The sloping lid of a robot's base has to keep out dust and splashes (IP54), and it comes off for service. Design the seal under it.

Measure down the slope from its top corner, and sideways from the centreline. The metal below is a flat frame. Two side edges are 12 mm wide, with 96 mm clear between them. A cross bar closes each end, with faces from 4 to 15.5 mm and from 211 to 222 mm. The lid is 1.5 mm steel sheet, 120 mm wide, from 0.5 to 221.5 mm, and it is to sit 1 mm above the frame. M3 screws pass through at 14, 105 and 196 mm, each 54 mm either side, and at 9.9 and 216.4 mm, each 12.5 mm either side.

Cables and a plug fill the space inside the frame. We need 100 a year.

Dust gets in at joints, so the seal is one closed frame rather than four strips. It is laser cut from closed-cell foam, which doesn't soak up splashes and needs no tool at 100 a year.

The foam is 1.5 mm thick and is squeezed to the 1 mm gap, by a third. That takes up small steps between the edges and the cross bars. Foam alone wouldn't stop the lid at that gap: tightened screws would crush it round them and leave the lid bowed up in between. So each of its ten holes takes a bought steel ring, 3 × 6 × 1 mm, round the screw, on which the lid comes to rest. The rings are laid in the holes before the lid goes on.

The outline is 220 × 119 mm, so it stays 0.5 mm inside the lid's long edges and doesn't show. The window is 195.5 × 96 mm and follows the clear opening, which keeps the foam out of the cables' way.

All ten screws pass through the foam in Ø6 holes, which have room for the rings. Along the sides the band is 11.5 mm wide. At least 2.5 mm of foam is left on each side of a hole, so there is a seal both inside and outside the screw. On the cross bars at least 2 mm is left.

CAD program (CadQuery, mm):

```python
"""Slope gasket."""

import math
import cadquery as cq

TRAY_FLOOR = 27
PLATE_T = 15
PLATE_TOP = TRAY_FLOOR + PLATE_T
WEDGE_W = 120
CHEEK_T = 12
FOOT_T = 10
SLOPE_TOP = 212
WEDGE_Z = PLATE_TOP + FOOT_T
WEDGE_RUN, WEDGE_TOE = SLOPE_TOP - WEDGE_Z, 3  # the slope falls at 45 degrees
CHEEK_Y, WEDGE_ROOM_W = (WEDGE_W - CHEEK_T) / 2, WEDGE_W - 2 * CHEEK_T
BAR_SIDE = 8  # a bevelled bar shuts the wedge at its toe and at its ridge
BAR_SCREW_Y = 12.5  # two of the cover's screws go into each
SLOPE_FOAM = 1.5
SLOPE_L = 221
SLOPE_SCREWS = (14, 105, 196)
SLOPE_STOP_R = 3  # a steel ring 3 x 6 x 1 round each screw stops the cover at its gap
BAR_SCREWS = [math.sqrt(2) * x for x in (WEDGE_TOE + BAR_SIDE / 2, WEDGE_RUN - WEDGE_TOE - BAR_SIDE / 2)]
SLOPE_POINTS = [(s, side * y) for row, y in ((SLOPE_SCREWS, CHEEK_Y), (BAR_SCREWS, BAR_SCREW_Y)) for s in row for side in (1, -1)]
BAR_H = BAR_SIDE + WEDGE_TOE

gasket = (
    cq.Workplane("XY", origin=(SLOPE_L / 2 + 1, 0, 0))
    .rect(SLOPE_L - 1, WEDGE_W - 1)
    .extrude(SLOPE_FOAM)
    .edges("|Z")
    .fillet(2)
)
room = (
    cq.Workplane("XY", origin=(sum(BAR_SCREWS) / 2, 0, 0))
    .rect(BAR_SCREWS[1] - BAR_SCREWS[0] - BAR_H, WEDGE_ROOM_W)
    .extrude(SLOPE_FOAM)
    .edges("|Z")
    .fillet(2)
)
stops = cq.Workplane("XY").pushPoints(SLOPE_POINTS).circle(SLOPE_STOP_R).extrude(SLOPE_FOAM)

result = gasket.cut(room).cut(stops)
```
